When someone steps off our bathroom scale, the dial swings back past zero. Design the soft stop that catches the rack driving it.

The stop mounts in a slot 8 mm wide and 4.5 mm high, in an upright steel leg 1 mm thick. Measured from the leg's front face, the rack's lug stands at 16.5 mm when the scale reads zero, and must first touch the stop at 14 mm. The lug is 1.5 mm thick, level with the slot's middle, and covers nearly its whole width.

There is 9 mm of room above the slot's middle and 12.8 mm below. The stop should bring the rack to rest in about 3 mm, with the force kept near 20 N to spare the fine teeth; both figures are estimates to be tested. It must fit without glue or screws and live with silicone grease. 100,000 a year.

A constant section lets the stop be cut from flat stock with a steel-rule die, which is cheap and quick. I use 8 mm natural rubber sheet, as thick as the slot is wide, at 45 Shore A so that it gives some 3 mm without a hard knock.

The body reaches 14 mm from the leg, where the lug should first touch. It tapers from 10 mm high at the leg to 5 mm at the nose. The thin nose yields first and the force builds up gradually, while the broad root sits firmly against the steel and stays within the room above and below.

Behind the shoulder, a 4 mm tongue goes through the slot. It is 4.9 mm high where it passes the leg, so the rubber is squeezed by 0.4 mm and holds by itself. Its end narrows to 3.5 mm to start it in the slot.

The part in CadQuery (millimetres):

```python
"""Buffer. The dial swings on past zero, and the rack's lug sinks 3 into this nose of soft rubber. The tongue is pressed into the slot in the steel leg, whose front face is at x = 0; y points up."""

import cadquery as cq

BUFFER_L = 14
BUFFER_W = 8
BUFFER_H = 10
TONGUE_H = 4.5


def both_sides(points):
    return points + [(x, -y) for x, y in reversed(points)]


side = [(-4, TONGUE_H / 2 - 0.5), (-2, TONGUE_H / 2 + 0.2), (0, TONGUE_H / 2 + 0.2), (0, BUFFER_H / 2), (BUFFER_L, 2.5)]

buffer = cq.Workplane("XY").polyline(both_sides(side)).close().extrude(BUFFER_W)
# the tongue's corners and the shoulders
buffer = buffer.edges("|Z").edges("<X or >>X[1] or >Y or <Y").fillet(0.5)
# the nose
buffer = buffer.edges("|Z").edges(">X").fillet(1)

result = buffer
```
